In the right thigh cuff of a worn lifting frame, this part stiffens the soft wrap and spreads the pull of the leg frame over it, with up to 200 N at the cuff. The wrap is a cylinder of 82 mm outer radius and 136 mm height; four 3 mm rivets join it through this part to a frame flange outside, in two columns 63° apart, the rear one at the outer side of the thigh, with rivets 48 mm above and below the wrap's middle. It flexes with the muscle, gets wet and dusty, and is needed 150 times a year.

The shell should be stiff enough to spread four rivets' pull, yet give as the thigh swells. Polypropylene sheet of 2 mm does that and doesn't mind flexing, sweat or mortar.

It is cut flat, warmed through at about 155 °C, wrapped round a drum of 82 mm radius and held there until it is cold; one drum serves both hands. Rolled cold it would spring back, as the bend strains it by only 1 / 83 = 1.2%. The heat shrinks the sheet a little, so the rivet holes are drilled afterwards, through those of the flange. It spans 100° and is 144 mm high. It runs 31° past the front rivets, round to the front of the thigh, but only 6° past the rear ones. At the top it stands 10 mm above the wrap.

Each 3.2 mm hole bears 50 N / (3.2 × 2) = 8 MPa when all four share the load, and 16 MPa if two do. Corners of 12 mm radius keep the edge from digging in.

The part in CadQuery (millimetres):

```python
"""Thigh shell right."""

import math
import cadquery as cq

RIVET_HOLE = 3.2
THIN_SHELL = 2
THIGH_R = 82
THIGH_RIVETS = [(a, z) for a in (121, 184) for z in (-48, 48)]


def polar(r, angle, z=0):
    return cq.Vector(r * math.cos(math.radians(angle)), r * math.sin(math.radians(angle)), z)


def radial(r, angle, z):
    """A plane on a cylinder about z: its z points outward, its x round the cylinder."""
    return cq.Plane(origin=polar(r, angle, z), xDir=polar(1, angle + 90), normal=polar(1, angle))


def sector(r0, r1, a0, a1, z0):
    middle = (a0 + a1) / 2
    return (
        cq.Workplane("XY", origin=(0, 0, z0))
        .moveTo(*polar(r1, a0).toTuple()[:2])
        .threePointArc(polar(r1, middle).toTuple()[:2], polar(r1, a1).toTuple()[:2])
        .lineTo(*polar(r0, a1).toTuple()[:2])
        .threePointArc(polar(r0, middle).toTuple()[:2], polar(r0, a0).toTuple()[:2])
        .close()
    )


def rounded_panel(r0, r1, a0, a1, z0, z1, corner):
    """A curved panel with rounded corners."""
    return sector(r0, r1, a0, a1, z0).extrude(z1 - z0).edges("%LINE and (not |Z)").fillet(corner)


def make_thigh_shell():
    shell = rounded_panel(THIGH_R, THIGH_R + THIN_SHELL, 90, 190, -66, 78, 12)
    for angle, z in THIGH_RIVETS:
        rivet = cq.Workplane(radial(THIGH_R + THIN_SHELL, angle, z)).circle(RIVET_HOLE / 2).extrude(-5)
        shell = shell.cut(rivet)
    return shell


result = make_thigh_shell().mirror("YZ")
```
